Behind the power inlet of a field machine the live terminals need a weatherproof box, and this part must close its top and back. The inlet sits on a U-shaped bracket of 6 mm plate, 180 mm high, with legs 168 mm apart inside and 7 mm inner bend radii. Measured back from the bracket's front face, on which the inlet's flange lies, one leg ends at 170 mm, with its outer side flat against a steel tower plate; the other ends at 320 mm and has an access window up to 180 mm. A separate flat plate closes the bottom. An M63 gland for the supply conduit leaves rearward on the inlet's axis, and its lock nut is 8 mm thick. The face looks 25° downward, into rain, dust and wash water. We build 40 machines a year.

Top and back in one piece leave one joint fewer to seal. I cut 3 mm S235 by laser and fold it once, with a 4 mm inner radius; it is welded to bracket and tower and painted with them.

The back stands 210 mm behind the bracket's front face. That leaves 27 mm inside beyond the window's edge, enough for the gland's lock nut. The gland's hole is 63.5 mm, on the axis.

In plan the sheet fills the 168 mm between the legs, and its front corners are rounded by 7 mm to follow the bracket's bends. Behind the short leg it widens by 6 mm, so that it meets the tower plate and closes the gap that the leg leaves there. It is 176 mm high against the bracket's 180: the 2 mm step at the top gives the weld a corner to lie in.

CAD program (build123d, mm):

```python
"""Inlet hood."""

from functools import cache
from build123d import *

INLET_BOX = 180
INLET_LEGS = (170, 320)
INLET_T = 6
INLET_R = 7
INLET_DEPTH = 210
HOOD_T = 3
HOOD_R = 4
HOOD_H = 176
CONDUIT_BORE = 63
HANGING = (Align.CENTER, Align.CENTER, Align.MAX)
CUT = Mode.SUBTRACT


def outline(corners):
    """A polygon; a third number rounds that corner."""
    with BuildSketch() as sketch:
        Polygon(*[c[:2] for c in corners], align=None)
        for u, v, *radius in corners:
            if radius:
                fillet(sketch.vertices().sort_by_distance((u, v, 0))[0], radius[0])
    return sketch.sketch


def folded(corners, t, r):
    """The section of a sheet of thickness t that lies left of the line through corners, bent to inside radius r."""
    points = [Vector(*c) for c in corners]
    lefts = [Vector(0, 0, 1).cross(b - a).normalized() for a, b in zip(points, points[1:])]
    near, far = [], []
    for k, p in enumerate(points):
        before, after = lefts[max(k - 1, 0)], lefts[min(k, len(lefts) - 1)]
        q = p + (before + after) * (t / (1 + before.dot(after)))
        turn = before.cross(after).Z
        radii = ([r + t], [r]) if turn > 0 else ([r], [r + t]) if turn < 0 else ([], [])
        near.append((p.X, p.Y, *radii[0]))
        far.append((q.X, q.Y, *radii[1]))
    return outline(near + far[::-1])


def holes(plane, spots, d, depth):
    """Holes down from plane."""
    with Locations(plane), Locations(*spots):
        Cylinder(d / 2, depth, align=HANGING, mode=CUT)


def hood_plan(depth):
    """Between the bracket's legs, and on to the tower behind the short one."""
    x, inner, short = INLET_BOX / 2, INLET_BOX / 2 - INLET_T, INLET_LEGS[0]
    return Plane.XZ * outline([(inner, -INLET_T, INLET_R), (-inner, -INLET_T, INLET_R), (-inner, -short), (-x, -short), (-x, -depth), (inner, -depth)])


@cache
def make_inlet_hood():
    """Roof and back of the terminal box, welded tight all round. The bracket's front face is z = 0, the back lies at negative z, and y is up."""
    with BuildPart() as hood:
        section = folded([(-HOOD_H / 2, -INLET_DEPTH), (HOOD_H / 2, -INLET_DEPTH), (HOOD_H / 2, 0)], HOOD_T, HOOD_R)
        extrude(Plane.YZ * section, INLET_BOX / 2, both=True)
        extrude(hood_plan(INLET_DEPTH), HOOD_H, both=True, mode=Mode.INTERSECT)
        holes(Plane.XY.offset(HOOD_T - INLET_DEPTH), [(0, 0)], CONDUIT_BORE + 0.5, HOOD_T)
    return hood.part


result = make_inlet_hood()
```
